Background: a propeller is clamped on a motor's M8 stud by a nut. The nut alone would dig into the hub, which is often wood or composite. Design the part between them.

- Hub: flat front face, 10 mm bore. The flange on its other side is 28 mm across.
- Stud: M8. With the thickest hub it stands 14.5 mm proud of the hub's face, and the nut is 9.2 mm high and needs its full thread.
- With the thinnest hub, the stud's root, blended with R0.5, comes up close to the hub's face and must not touch this part.
- Nut: 13 mm across flats, clamping with 5 kN.
- It turns at up to 9,400 rpm in rain and sun, and should be light and run true.
- 1,500 a year.

The washer spreads 5 kN from a small nut over a soft hub. At 28 mm across it matches the flange on the other side. Over a 10 mm hub bore that gives 537 mm², or 9 MPa on the hub. A composite hub bears that, but beech begins to crush across the grain at about 7 MPa. At 5 kN it would need 714 mm², so this washer is a quarter too small for it and would dent it. A wider washer alone would not help, as the flange behind the hub is no larger. So a wooden hub is clamped with 3 kN, or 5.6 MPa, and the brief's 5 kN is kept for composite ones. With a friction of 0.2 at a mean radius of 10 mm, 3 kN still carries 6 N m, above the motor's peak of 4.5 N m.

The fitting instructions give both torques. With a nut factor of 0.2 on the M8 thread, wood gets 4.8 N m and composite 8 N m, each on top of the drag of the nut's locking insert. Screw holes and serrations leave the flange only about 340 mm² to bear on, so at 3 kN wood still sees about 9 MPa on that side and beds in. On a wooden hub the nut is therefore tightened again after the first run, and checked before each flight.

Under the nut about 70 mm² is left, so the pressure there is near 72 MPa. 7075-T6 takes that easily at a third of steel's weight.

It is 4 mm thick at the centre, where the bending is greatest, and tapers from 17 mm diameter to a 2 mm rim to save mass. Washer and nut together take 13.2 mm of the 14.5 mm of stud.

The 8.2 mm bore keeps it close to centre on the M8 thread. On the hub side the bore opens to 9 mm, which clears the R0.5 at the stud's root. It is turned from bar, faced on the clamping side, and anodised black for the weather.

CAD program (build123d, mm):

```python
"""Propeller washer."""

from build123d import *

EDGE = 0.3  # broken edges and small lead-ins
NOSE_D = 28  # as the flange behind the hub; the nut clamps composite with 5 kN, wood with 3 kN
STUD_M = 8
STUD_ROOT_R = 0.5
WASHER_T, WASHER_BORE, WASHER_RIM_T, WASHER_TOP_D = 4, 8.2, 2, 17
WASHER_SINK_D = STUD_M + 2 * STUD_ROOT_R


def half_section(*corners):
    """The section of a turned piece, from corners (diameter, z) or (diameter, z, blend radius)."""
    with BuildSketch(Plane.XZ) as section:
        with BuildLine():
            Polyline(*[(d / 2, z) for d, z, *_ in corners], close=True)
        make_face()
        for d, z, *blend in corners:
            if blend:
                fillet(section.vertices().sort_by_distance((d / 2, z))[0], *blend)
    return section.sketch


with BuildPart() as washer:
    revolve(half_section((WASHER_SINK_D, 0), (NOSE_D, 0), (NOSE_D, WASHER_RIM_T), (WASHER_TOP_D, WASHER_T),
                         (WASHER_BORE + 2 * EDGE, WASHER_T), (WASHER_BORE, WASHER_T - EDGE),
                         (WASHER_BORE, (WASHER_SINK_D - WASHER_BORE) / 2)), Axis.Z)

result = washer.part
```
